- Joins a light rod to a gear motor's shaft. The rod swings through 180° in the open air and pushes drone propellers aside.
- Datum: the shaft's axis and the front face of the motor's bracket.
- Shaft: 8 mm, standing 18.5 out of the face. Over its outer 15 it has a flat, 3 from the axis, on the side away from the rod.
- Rod: aluminium tube 10 x 1, starting 10 from the shaft's axis; its own axis lies 11 out from the face.
- Four screw heads, 2.2 high, stand on the face. The nearest are 20 from the shaft, and the hub swings over them.
- Torque: 1.5 N m, limited by the motor's driver.
- A fitter must be able to pull hub and rod off the shaft with a hand tool.
- 300 a year; rain and sun.

The hub needs two holes at right angles and a way to lock on the flat. It is a 50 mm length of 20 x 15 flat 6061 bar, drilled in one jig so that rod and shaft stay square.

The 15 thickness matches the flat's length. It leaves 3.5 to the bracket and so 1.3 over the screw heads. A reamed 8 mm bore fits the shaft, with a small countersink on the motor's side to find it.

The rod's socket is 10.1 wide and 27 deep, which leaves 0.05 all round for epoxy. The rod stops on the cone left by the drill. At 1.5 N m the socket's ends see forces of only some tens of newtons. Its thinnest walls are 2.4.

Behind the shaft, an M5 set screw in 9 mm of thread bears on the flat. Slackening it frees the hub with its rod.

The part in FreeCAD (millimetres):

```python
"""Sweeper hub. z is the motor's shaft and points away from the motor; z = 0 is the height of the rod's axis, 11 out from the bracket's face.
The rod leaves along x, and behind the shaft a set screw bears on its flat."""

import FreeCAD as App
import Part
from FreeCAD import Vector

ROD_D = 10
ROD_FROM = 10
ROD_PLAY = 0.1
ROD_HUB_W = 20
ROD_HUB_T = 15
ROD_HUB_BACK = 13
ROD_HUB_FRONT = 37
ROD_HUB_LEAD = 0.5
SWEEP_SHAFT = 8

X = Vector(1, 0, 0)
Z = Vector(0, 0, 1)

ROD_HUB_INSIDE, ROD_HUB_MOUTH = Vector(0, 0, -ROD_HUB_T / 2), Vector(ROD_HUB_FRONT, 0, 0)
ROD_HUB_HEEL = Vector(-ROD_HUB_BACK, 0, 0)


def hole(start, into, d, deep, sunk=None):
    """Cuts a hole from a point on a face into the hub, so deep."""
    drilled = hub.cut(Part.makeCylinder(d / 2, deep, start, into))
    if sunk:
        drilled = drilled.cut(Part.makeCone(sunk / 2, 0, sunk / 2, start, into))
    return drilled


socket = ROD_D + ROD_PLAY
hub = Part.makeBox(ROD_HUB_BACK + ROD_HUB_FRONT, ROD_HUB_W, ROD_HUB_T, Vector(-ROD_HUB_BACK, -ROD_HUB_W / 2, -ROD_HUB_T / 2))
hub = hole(ROD_HUB_INSIDE, Z, SWEEP_SHAFT, ROD_HUB_T, sunk=SWEEP_SHAFT + 2 * ROD_HUB_LEAD)  # reamed H7
hub = hole(ROD_HUB_MOUTH, -X, socket, ROD_HUB_FRONT - ROD_FROM, sunk=socket + 2 * ROD_HUB_LEAD)
hub = hub.cut(Part.makeCone(socket / 2, 0, 0.3 * socket, Vector(ROD_FROM, 0, 0), -X))  # the drill's point, on which the rod stops
hub = hole(ROD_HUB_HEEL, X, 5, ROD_HUB_BACK)  # tapped M5

result = hub.removeSplitter()
Part.show(result)
```
